The tail of a robotic mower shows the joint between its lower hull and lid. This part covers it. Measured from the centre plane (x), the drive axle (y, rearward) and the ground (z), in mm:
- The joint's flanges reach y 157.3, between z 123 and 135.
- Above them the lid slopes forward and up at 41° through the point y 155, z 141.
- Forward of y 120 the lid's tread must stay free.
- Two hull bosses point down at x ±50, y 153.8, with their faces at z 109.5 and pilot holes for 2.9 mm screws driven from below.
- At the height of these faces the hull's rear wall stands at y 150.6; nothing may reach further forward there.
- Mud scrapers stand on both sides from x ±103 outward.
- It gets sun, hose jets and light knocks when the mower backs up at 0.335 m/s.
- 40,000 are needed a year.

This is a weather cover with no load to carry, so a 2.5 mm skin of ASA is enough. It is injection moulded and drawn rearward.

The face stands upright behind the flanges, 0.5 mm clear of them, then bends and follows the lid's slope with the same gap. It is 156 mm wide, well inside the scrapers, and ends at y 126, short of the tread.

A short shelf at the bottom reaches under the two bosses. Its screw slots are open toward the front. The panel can therefore slide on from behind with the screws already started, and the mould's core forms the slots without a slide.

Seventeen upright ribs cross the sloping part.

CAD program (CadQuery, mm):

```python
"""Rear panel."""

import math
import cadquery as cq

SKIN = 2.5
SIDES = (1, -1)
REAR_W, REAR_RIBS, REAR_Z = 156, 17, 107
SMALL = (2.9, 9.5, 2.3, 3.3, 6.4)
REAR_SCREWS = [(50, 153.8)]


def tan(degrees):
    return math.tan(math.radians(degrees))


def pairs(places):
    return [(s * x, y) for x, y in places for s in SIDES]


def across(points):
    """A side view (y, z), ready to extrude across the part."""
    return cq.Workplane("YZ", origin=(-100, 0, 0)).polyline(points).close()


def plan_at(inset):
    """The panel seen from the rear, moved inward by inset."""
    return cq.Sketch().rect(REAR_W - 2 * inset, 64 - 2 * inset).vertices().fillet(2 - inset)


REAR_FACE = [(120, REAR_Z - 0.8), (160.3, REAR_Z - 0.3), (160.3, 140.3), (120, 175.6)]


def rear_slots():  # for the screws
    slots = (
        cq.Sketch()
        .push([(x, y - 3) for x, y in pairs(REAR_SCREWS)])
        .rect(SMALL[3], 9.3)
        .reset()
        .vertices()
        .fillet(1.6)
    )
    return cq.Workplane("XY", origin=(0, 0, 100)).placeSketch(slots).extrude(12)


plan = (
    cq.Workplane("XZ", origin=(0, 126, 137))
    .placeSketch(plan_at(-0.6), plan_at(-0.6 + 44 * tan(1)).moved(cq.Location((0, 0, -44))))
    .loft(ruled=True)
)

# the ribs stand 1.4 proud of the rear face
rib_limit = (
    across(REAR_FACE)
    .offset2D(1.4, "intersection")
    .extrude(200)
    .edges("|X").edges(">Y").edges(">Z")
    .fillet(8 + 1.4)
)
rib = (
    cq.Workplane("XZ", origin=(0, 131, 151.5))
    .rect(4.8, 25)
    .workplane(offset=-35)
    .rect(4.8 - 70 * tan(1), 25 - 70 * tan(1))
    .loft(ruled=True)
    .intersect(rib_limit)
)

panel = (
    across(REAR_FACE)
    .extrude(200)
    .edges("|X").edges(">Y").edges(">Z")
    .fillet(8)
    .edges("|X").edges(">Y").edges("<Z")
    .fillet(2)
    .intersect(plan)
)
for k in range(REAR_RIBS):
    panel = panel.union(rib.translate((8.6 * (k - (REAR_RIBS - 1) / 2), 0, 0)))

inside = (
    across([(100, REAR_Z + SKIN - 0.7), (157.8, REAR_Z + SKIN), (157.8, 139.2), (100, 189.8)])
    .extrude(200)
    .edges("|X").edges(">Y").edges(">Z")
    .fillet(5.5)
)
panel = panel.cut(inside)
panel = panel.cut(across([(100, 100), (151.3, 100), (151.3, 115), (100, 115)]).extrude(200))
panel = panel.cut(rear_slots())

result = panel
```
